On each of three axes this piece ties a flanged ball nut to the moving plate above it. All positions are from the screw's axis. The nut's body is 28 mm across and 32 mm long; its flange is 48 mm across with screw holes on a 38 mm circle. The plate's underside is 25 mm above the axis. On the narrowest axis a rib hangs 3 mm below the plate, 19.5 mm to one side. The floor under the screw is 25 mm below the axis. At one end of travel the piece runs onto a rubber buffer 10 mm across, centred 19 mm below the axis. The drive gives 900 N running and 2,000 N at peak. Chips and grease are about; 450 pieces are needed a year.

2,000 N has to pass from nut to plate without the nut shifting. A milled block of 6061-T6 does it, 42 × 38 × 49 mm, bored 28 H7 right through.

- The 38 mm width clears the rib by 0.5 mm.
- The underside is 24 mm below the axis, 1 mm off the floor. The end face under the bore is then 10 mm high and meets the buffer over its full width.
- Four M5 threads take the nut's flange, at 45° on its 38 mm circle.
- Four M5 threads in the top take the plate's screws. At 5,000 N each and 0.15 friction they hold 3,000 N.
- The top threads start 21 mm from the flange face, because the flange threads run 13.6 mm deep and must not meet them.

The model, in build123d:

```python
"""Nut housing."""

import math
from build123d import *

X = Vector(1, 0, 0)
Z = Vector(0, 0, 1)


def grid(xs, ys, zs):
    return [Vector(x, y, z) for x in xs for y in ys for z in zs]


def both(size, middle=0):
    return middle - size, middle + size


PITCH = {3: 0.5, 4: 0.7, 5: 0.8, 6: 1, 8: 1.25, 10: 1.5, 12: 1.75}
LEAD_IN = 0.5
SCREW_H = 25
NUT_D = 28
NUT_FLANGE_D = 48
NUT_PCD = 38
NUT_HOLES = grid([0], both(NUT_PCD / 2 * math.sqrt(0.5)), both(NUT_PCD / 2 * math.sqrt(0.5)))
HOUSING_L, HOUSING_W, HOUSING_AHEAD = 42, 38, 22
HOUSING_HOLES = grid(both(7, 6), both(14), [0])
RAIL_SEAT = 22
BLOCK_H = 28
CARRIER_Z = RAIL_SEAT + BLOCK_H


def shifted(spots, x=0, y=0, z=0):
    return [p + Vector(x, y, z) for p in spots]


def block(xs, ys, zs, mode=Mode.ADD):
    with Locations((sum(xs) / 2, sum(ys) / 2, sum(zs) / 2)):
        Box(abs(xs[1] - xs[0]), abs(ys[1] - ys[0]), abs(zs[1] - zs[0]), mode=mode)


def rods(d, spots, way, length, mode=Mode.ADD):
    with Locations(*[Plane(p, z_dir=way).location for p in spots]):
        Cylinder(d / 2, length, align=(Align.CENTER, Align.CENTER, Align.MIN), mode=mode)


def drill(d, spots, way, depth):
    rods(d, spots, way, depth, Mode.SUBTRACT)


def bore(d, at, way, depth):
    """A seat, with a lead-in at its mouth."""
    drill(d, [at], way, depth)
    with Locations(Plane(at, z_dir=way).location):
        Cone(d / 2 + LEAD_IN, d / 2, LEAD_IN, align=(Align.CENTER, Align.CENTER, Align.MIN), mode=Mode.SUBTRACT)


def tap(m, spots, way, depth):
    """A blind thread, with the core hole that runs on under it."""
    drill(m, spots, way, depth)
    drill(round(m - PITCH[m] + 0.04, 1), spots, way, depth + 2 * PITCH[m])


with BuildPart() as housing:
    block((0, HOUSING_L), both(HOUSING_W / 2), (-NUT_FLANGE_D / 2, CARRIER_Z - SCREW_H))
    bore(NUT_D, (0, 0, 0), X, HOUSING_L)  # H7 for the DIN 69051 nut, which is 0.04 under
    tap(5, NUT_HOLES, X, 12)
    tap(5, shifted(HOUSING_HOLES, HOUSING_AHEAD, 0, CARRIER_Z - SCREW_H), -Z, 11)

result = housing.part
```
